We need the upper housing of a small servo: it closes the gear room, carries the output's upper bearing and fixes the servo to the chassis. Heights are from the servo's underside, x from its middle toward the output, in mm.

- Chassis: mounting face z 26.3, four 4.4 holes on 48 × 10, at most 56 long.
- Middle case: seam z 21.2, 40.3 × 19.9 outside; its tongue, 38.8 × 18.4, rises to z 22. Four 2 mm thread-forming screws come up at (±17.8, ±7.6), tips at z 29.3.
- Output, x 10.1: bushing Ø9 × 2.6 from z 33.7; wheel Ø17, z 25.5 to 29.6; on it a lug, radius 7, 24° wide, up to z 32, to be stopped 100° either side of +x. Horn from z 38.
- Ø1.4 gear pins: x −1.1, top z 34.25, its gear recessed Ø4.1 down to z 31.55; x −10.1, top z 33.9. Gears reach z 32.7.
- A 0.15 film label on top.

The bearing takes 90 N. Dust; 200,000 a year.

The bearing load has to reach the chassis, so bearing seat and mounting tabs are one moulding in PA6-GF30. The tabs are 2.4 mm thick and 54.8 over all, each with a 1 mm wide rib running up to the wall. The mould parts at their underside, and the walls draft away both ways.

The bushing ends at z 36.3, so the roof, at 34.8 to 35.7 elsewhere, rises to a plateau of 36.6 round the shaft, with a boss up to 37.4 over the bushing. Eight crush ribs in the seat grip a bushing that has come out small.

Round the output wheel the walls are relieved to leave 0.35 mm at the tooth tips. Two ribs, starting at z 30, meet the lug over 2 mm of height.

The centre pin's boss reaches down into its gear's recess, to z 31.7. Ending above the gears instead, at 32.85, it would hold the pin over only about half that length. The sockets are 1.41, a snug fit on the pins.

The case screws bite 7.3 mm deep in tapered holes.

CAD program (FreeCAD, mm):

```python
"""Top case."""

import math

import FreeCAD as App
import Part
from FreeCAD import Vector

CASE_L, CASE_W, CORNER_R = 40.6, 20.2, 1.2  # at the lower seam, where it is widest
WALL, DRAFT, INSIDE_R = 1.2, 0.55, 0.35
LOWER_SEAM, UPPER_SEAM = 3.2, 21.2
STEP_H = 0.8
STEP_W = 0.65
SEAM_GAP = 0.1  # the outer rims stay open, so that the screws clamp post on post
SEAM_BREAK, LEAD_IN = 0.12, 0.2  # edge break at the seams; chamfer at the mouth of a bore
SLOPE = math.tan(math.radians(DRAFT))
SEAM_INSET = (UPPER_SEAM - LOWER_SEAM) * SLOPE
SCREW_PITCH, POST_R = (35.6, 15.2), 2  # case screws
SCREW_PILOT = 1.65
TAB_SPAN, TAB_W, TAB_T, TAB_Z, TAB_R = 54.8, 19, 2.4, 26.3, 1
MOUNT_PITCH, MOUNT_D = (48, 10), 4.4
RIB_W, RIB_H, RIB_END, RIB_R = 1, 2.7, 26.6, 0.35
TOP, HUMP_TOP, PLATEAU_TOP, BOSS_TOP = 34.8, 35.7, 36.6, 37.4
HUMP_R, HUMP_END, HUMP_KNEE, HUMP_EDGE_R, HUMP_FOOT_R = 9, 19.4, (-4.4, 1.3), 0.25, 0.3
HUMP_FAR_Y, HUMP_TAIL_Y, HUMP_NOSE_Y = 8.4, 5, -4.8
RAMP = (1, 2.3)
NOTCH_W, NOTCHES = 2.2, [(-9.1, 2.9, -1), (-5, 2.1, -1), (-9.1, 7.7, 1), (-5, 7.7, 1)]  # x, y, side it opens to
BOSS_D = 13.2
LABEL = [(-18.8, 1.5), (-18.8, -7.8), (-3.9, -7.8), (-3.9, -1.6)]
LABEL_T, LABEL_R, LABEL_PLAY = 0.15, 0.7, 0.2
CEILING, POCKET_R = 33.5, 7.2
STAGE = ("module", "pinion", "wheel", "centres", "shift", "pinion_tip", "wheel_tip", "face", "backlash")  # the pinion's shift, the wheel's face
STAGES = [dict(zip(STAGE, row)) for row in (
    (0.3, 10, 50, 9, 0.4, 3.78, 15.36, 1, 0.06),  # module 0.25 is usual in this stage, but the finest hob is 0.3
    (0.3, 10, 50, 9, 0.35, 3.76, 15.36, 1.4, 0.06),
    (0.4, 9, 35, 9, 0.55, 4.72, 14.76, 2.7, 0.04),
    (0.45, 13, 36, 11.2, 0.4, 7.12, 16.96, 4.1, 0.04),
)]
OUTPUT_X = 10.1
CENTRE_X = OUTPUT_X - STAGES[3]["centres"]
MOTOR_X = CENTRE_X - STAGES[0]["centres"]  # the end pin stands in line with the motor
DECK_TOP = UPPER_SEAM + STEP_H
END_PLAY = 0.15  # above and below each gear, or the pair on the centre pin
TIP_ROOM = 0.35  # between tooth tips and the case
THIRD_WHEEL_Z = 30
GEARS_TOP = THIRD_WHEEL_Z + STAGES[2]["face"]
PIN_SOCKET = 1.41
CENTRE_BOSS_Z = 31.7
CENTRE_PIN_TOP = 34.25
END_BOSS_Z = GEARS_TOP + END_PLAY
END_PIN_TOP = 33.9
CENTRE_BOSS_D, END_BOSS_D = 3.4, 2.8
SHAFT_HOLE = 6.4
BUSH_D = 9
BUSH_Z = 33.7
BUSH_L = 2.6
BUSH_PRESS, SEAT_RIBS = 0.02, 8  # a light press; crush ribs in the seat grip a bushing that has come out small
TRAVEL = 100
LUG_HALF = 12
STOP_R, STOP_END_R, STOP_T, STOP_Z = 4.8, 10.5, 2.2, 30
CRUSH = 0.04
CRUSH_R = 0.3
UP = Vector(0, 0, 1)
SCREWS = [(sx * SCREW_PITCH[0] / 2, sy * SCREW_PITCH[1] / 2) for sx in (-1, 1) for sy in (-1, 1)]


def polar(r, degrees):
    return (r * math.cos(math.radians(degrees)), r * math.sin(math.radians(degrees)))


def edges_at(shape, z):
    return [e for e in shape.Edges if abs(e.CenterOfMass.z - z) < 1e-3]


def above(z):
    """A block that holds everything above z."""
    return Part.makeBox(2 * CASE_L, 2 * CASE_W, TOP, Vector(-CASE_L, -CASE_W, z))


def rectangle(length, width, x=0.0, y=0.0):
    """The corners of a rectangle about (x, y), counterclockwise."""
    return [(x + sx * length / 2, y + sy * width / 2) for sx, sy in ((-1, -1), (1, -1), (1, 1), (-1, 1))]


def closed_wire(corners, z, r=0.0, play=0.0):
    """A wire through counterclockwise corners, rounded to r and then grown by play."""
    points = [Vector(x, y, z) for x, y in corners]
    sharp, arcs = [], []
    for i, p in enumerate(points):
        before = (p - points[i - 1]).normalize().cross(UP)
        after = (points[(i + 1) % len(points)] - p).normalize().cross(UP)
        out = (before + after) * (1 / (1 + before.dot(after)))
        sharp.append(p + out * play)
        centre = p - out * r
        middle = (before + after).normalize()
        arcs.append([centre + n * (r + play) for n in (before, middle, after)])
    if not r:
        return Part.makePolygon(sharp + sharp[:1])
    edges = []
    for arc, following in zip(arcs, arcs[1:] + arcs[:1]):
        edges.append(Part.Arc(*arc).toShape())
        edges.append(Part.LineSegment(arc[2], following[0]).toShape())
    return Part.Wire(edges)


def drafted(corners, z, height, slope, r=0.0):
    """A block on the given corners that narrows away from z."""
    far_end = closed_wire(corners, z + height, r, -abs(height) * slope)
    return Part.makeLoft([closed_wire(corners, z, r), far_end], True, True)


def outline(z, inset=0.0):
    """The case in plan."""
    corners = rectangle(CASE_L - 2 * inset, CASE_W - 2 * inset)
    return Part.Face(closed_wire(corners, z, max(CORNER_R - inset, 0.5)))


def room(foot, ceiling, inset, rounded):
    """The inside of the case, drafted from its foot, with a screw post in each corner."""
    inside = drafted(rectangle(CASE_L - 2 * inset, CASE_W - 2 * inset), foot, ceiling - foot, SLOPE)
    for x, y in SCREWS:
        corners = rectangle(4 * POST_R, 4 * POST_R, x + math.copysign(POST_R, x), y + math.copysign(POST_R, y))
        inside = inside.cut(drafted(corners, foot, ceiling - foot, -SLOPE, POST_R))
    return inside.makeFillet(rounded, edges_at(inside, ceiling))


def turned(*profile):
    """A solid of revolution about z from (diameter, z) corners."""
    points = [Vector(d / 2, 0, z) for d, z in profile]
    return Part.Face(Part.makePolygon(points + points[:1])).revolve(Vector(0, 0, 0), UP, 360)


def core_pin(d, mouth, end, lead_in=LEAD_IN, draft=0.0):
    """A round hole along z, d across at its end, with a chamfer at its mouth."""
    way = math.copysign(1, end - mouth)
    wide = d + 2 * draft * abs(end - mouth)
    return turned((0, mouth), (wide + 2 * lead_in, mouth), (wide, mouth + way * lead_in), (d, end), (0, end))


def bushing_seat(mouth):
    """A bore for a bushing, with crush ribs behind its lead-in."""
    seat = core_pin(BUSH_D - BUSH_PRESS, mouth, mouth + BUSH_L)
    for i in range(SEAT_RIBS):
        x, y = polar(BUSH_D / 2 + 2 * CRUSH_R - CRUSH, (i + 0.5) * 360 / SEAT_RIBS)
        seat = seat.cut(Part.makeCylinder(2 * CRUSH_R, BUSH_L, Vector(x, y, mouth + 2 * LEAD_IN)))
    return seat


def label_outline(z, play=0.0):
    return Part.Face(closed_wire(LABEL, z, LABEL_R, play))


def hump():
    """The raised shape on the top case: a notched spine along the far side that ramps up to a round plateau."""
    dx, dy = HUMP_KNEE[0] - OUTPUT_X, HUMP_KNEE[1]
    tx, ty = polar(HUMP_R, math.degrees(math.atan2(dy, dx) + math.acos(HUMP_R / math.hypot(dx, dy))))
    tangent = Vector(OUTPUT_X + tx, ty, TOP)
    far = Vector(OUTPUT_X + math.sqrt(HUMP_R**2 - HUMP_FAR_Y**2), HUMP_FAR_Y, TOP)
    sides = Part.makePolygon([
        far,
        Vector(-HUMP_END, HUMP_FAR_Y, TOP),
        Vector(-HUMP_END, HUMP_TAIL_Y, TOP),
        Vector(HUMP_KNEE[0], HUMP_KNEE[1], TOP),
        tangent,
    ])
    arc = Part.Arc(tangent, Vector(OUTPUT_X + HUMP_R, 0, TOP), far).toShape()
    plan = Part.Face(Part.Wire(sides.Edges + [arc]))

    plateau = plan.extrude(Vector(0, 0, PLATEAU_TOP - TOP))
    plateau = plateau.common(Part.makeBox(CASE_L, 2 * CASE_W, 2 * TOP, Vector(RAMP[0], -CASE_W, 0)))
    rim = [e for e in edges_at(plateau, PLATEAU_TOP) if e.CenterOfMass.x > RAMP[0] + 1e-3]
    plateau = plateau.makeFillet(HUMP_EDGE_R, rim)
    low_x, high_x = 2 * RAMP[0] - RAMP[1], 2 * RAMP[1] - RAMP[0]
    low_z, high_z = 2 * HUMP_TOP - PLATEAU_TOP, 2 * PLATEAU_TOP - HUMP_TOP
    over_ramp = Part.makePolygon([Vector(x, -CASE_W, z) for x, z in ((low_x, low_z), (high_x, high_z), (low_x, high_z), (low_x, low_z))])
    plateau = plateau.cut(Part.Face(over_ramp).extrude(Vector(0, 2 * CASE_W, 0)))

    spine = plan.extrude(Vector(0, 0, HUMP_TOP - TOP))
    spine = spine.makeFillet(HUMP_EDGE_R, edges_at(spine, HUMP_TOP))
    spine = spine.fuse(outline(TOP).extrude(Vector(0, 0, -WALL))).removeSplitter()  # the roof, into which its near side is blended
    foot = [
        e for e in edges_at(spine, TOP)
        if abs(e.CenterOfMass.x) < HUMP_END and -HUMP_R < e.CenterOfMass.y < HUMP_TAIL_Y
    ]
    spine = spine.makeFillet(HUMP_FOOT_R, foot).common(above(TOP))

    shape = plateau.fuse(spine).removeSplitter()
    for x, y, side in NOTCHES:
        r, mouth = NOTCH_W / 2, y + side * NOTCH_W
        end = Part.Arc(Vector(x + r, y, TOP), Vector(x, y - side * r, TOP), Vector(x - r, y, TOP)).toShape()
        sides = Part.makePolygon([Vector(x - r, y, TOP), Vector(x - r, mouth, TOP), Vector(x + r, mouth, TOP), Vector(x + r, y, TOP)])
        notch = Part.Face(Part.Wire([end] + sides.Edges))
        shape = shape.cut(notch.extrude(Vector(0, 0, HUMP_TOP - TOP)))
    return shape


def make_top_case():
    inset = SEAM_INSET - (TAB_Z - UPPER_SEAM) * SLOPE
    output = Vector(OUTPUT_X, 0, 0)

    # Walls, drafted both ways from the underside of the tabs
    corners = rectangle(CASE_L - 2 * inset, CASE_W - 2 * inset)
    case = drafted(corners, TAB_Z, TOP - TAB_Z, SLOPE, CORNER_R - inset)
    case = case.makeFillet(0.45, edges_at(case, TOP))
    case = case.fuse(drafted(corners, TAB_Z, UPPER_SEAM + SEAM_GAP - TAB_Z, SLOPE, CORNER_R - inset)).removeSplitter()
    case = case.makeChamfer(SEAM_BREAK, edges_at(case, UPPER_SEAM + SEAM_GAP))

    # Mounting tabs, each with two holes and a rib
    tabs = drafted(rectangle(TAB_SPAN, TAB_W), TAB_Z, TAB_T, math.tan(math.radians(1)), TAB_R)
    tabs = tabs.makeFillet(0.3, edges_at(tabs, TAB_Z + TAB_T))
    for x, y in rectangle(*MOUNT_PITCH):
        tabs = tabs.cut(Part.makeCylinder(MOUNT_D / 2, TAB_T, Vector(x, y, TAB_Z)))
    case = case.fuse(tabs).removeSplitter()
    foot, root = TAB_Z + TAB_T, CASE_L / 2 - WALL / 2
    sunk = RIB_END + (RIB_END - root) * RIB_W / RIB_H
    profile = [(-sunk, foot - RIB_W), (sunk, foot - RIB_W), (root, foot + RIB_H), (-root, foot + RIB_H), (-sunk, foot - RIB_W)]
    ribs = Part.Face(Part.makePolygon([Vector(x, -RIB_W / 2, z) for x, z in profile])).extrude(Vector(0, RIB_W, 0))
    ribs = ribs.makeFillet(RIB_R, [e for e in ribs.Edges if e.BoundBox.ZLength > RIB_H])
    case = case.fuse(ribs.common(above(foot))).removeSplitter()

    # Hump, its step to the end face, shaft boss and label recess
    case = case.fuse(hump()).removeSplitter()
    nose = Part.makeBox(
        HUMP_END - OUTPUT_X - 2, HUMP_FAR_Y - 0.3 - HUMP_NOSE_Y, HUMP_TOP - TOP,
        Vector(OUTPUT_X + 2, HUMP_NOSE_Y, TOP),
    )
    nose = nose.makeFillet(0.6, [e for e in nose.Edges if e.BoundBox.ZLength > 0.1 and abs(e.CenterOfMass.x - HUMP_END) < 1e-3])
    case = case.fuse(nose).removeSplitter()
    case = case.fuse(Part.makeCylinder(BOSS_D / 2, BOSS_TOP - PLATEAU_TOP, Vector(OUTPUT_X, 0, PLATEAU_TOP))).removeSplitter()
    case = case.makeFillet(0.6, edges_at(case, BOSS_TOP))
    case = case.cut(label_outline(TOP, LABEL_PLAY).extrude(Vector(0, 0, -LABEL_T)))

    # Gear room and the step that takes the deck
    case = case.cut(outline(UPPER_SEAM, SEAM_INSET + STEP_W).extrude(Vector(0, 0, STEP_H)))
    case = case.cut(room(DECK_TOP, CEILING, SEAM_INSET + WALL - 0.05, INSIDE_R))
    case = case.cut(Part.makeCylinder(POCKET_R, PLATEAU_TOP - WALL - CEILING, Vector(OUTPUT_X, 0, CEILING)))
    # the walls are relieved round the output wheel
    relief = STAGES[3]["wheel_tip"] + 2 * TIP_ROOM
    case = case.cut(turned((0, DECK_TOP), (relief + 2 * (STOP_Z - DECK_TOP) * SLOPE, DECK_TOP), (relief, STOP_Z), (0, STOP_Z)).translated(output))
    for x, y in SCREWS:
        case = case.cut(core_pin(SCREW_PILOT - 0.1, DECK_TOP, CEILING, 0.3, SLOPE).translated(Vector(x, y, 0)))

    # Stop ribs for the lug of the output gear
    for side in (1, -1):
        corners = rectangle(STOP_END_R - STOP_R, STOP_T, (STOP_R + STOP_END_R) / 2, side * STOP_T / 2)
        lower = drafted(corners, CEILING, STOP_Z - CEILING, SLOPE)
        upper = Part.makeBox(
            POCKET_R + 0.3 - STOP_R, STOP_T, PLATEAU_TOP - WALL - CEILING,
            Vector(STOP_R, min(0, side * STOP_T), CEILING),
        )
        for rib in (lower, upper):
            rib = rib.rotated(Vector(0, 0, 0), UP, side * (TRAVEL + LUG_HALF)).translated(output)
            case = case.fuse(rib).removeSplitter()

    # Seat of the bushing and sockets of the two pins
    case = case.fuse(Part.makeCylinder(BUSH_D / 2 + WALL, PLATEAU_TOP - WALL - BUSH_Z, Vector(OUTPUT_X, 0, BUSH_Z))).removeSplitter()
    case = case.cut(bushing_seat(BUSH_Z).translated(output))
    case = case.cut(core_pin(SHAFT_HOLE, BUSH_Z + BUSH_L, BOSS_TOP).translated(output))
    for x, d, foot, pin_top, lead_in in ((CENTRE_X, CENTRE_BOSS_D, CENTRE_BOSS_Z, CENTRE_PIN_TOP, 0.25), (MOTOR_X, END_BOSS_D, END_BOSS_Z, END_PIN_TOP, 0.1)):
        boss = turned((0, foot), (d, foot), (d + 0.3, CEILING), (0, CEILING))
        case = case.fuse(boss.translated(Vector(x, 0, 0))).removeSplitter()
        case = case.cut(core_pin(PIN_SOCKET, foot, pin_top + END_PLAY, lead_in).translated(Vector(x, 0, 0)))
    return case.removeSplitter()


result = make_top_case()
Part.show(result)
```
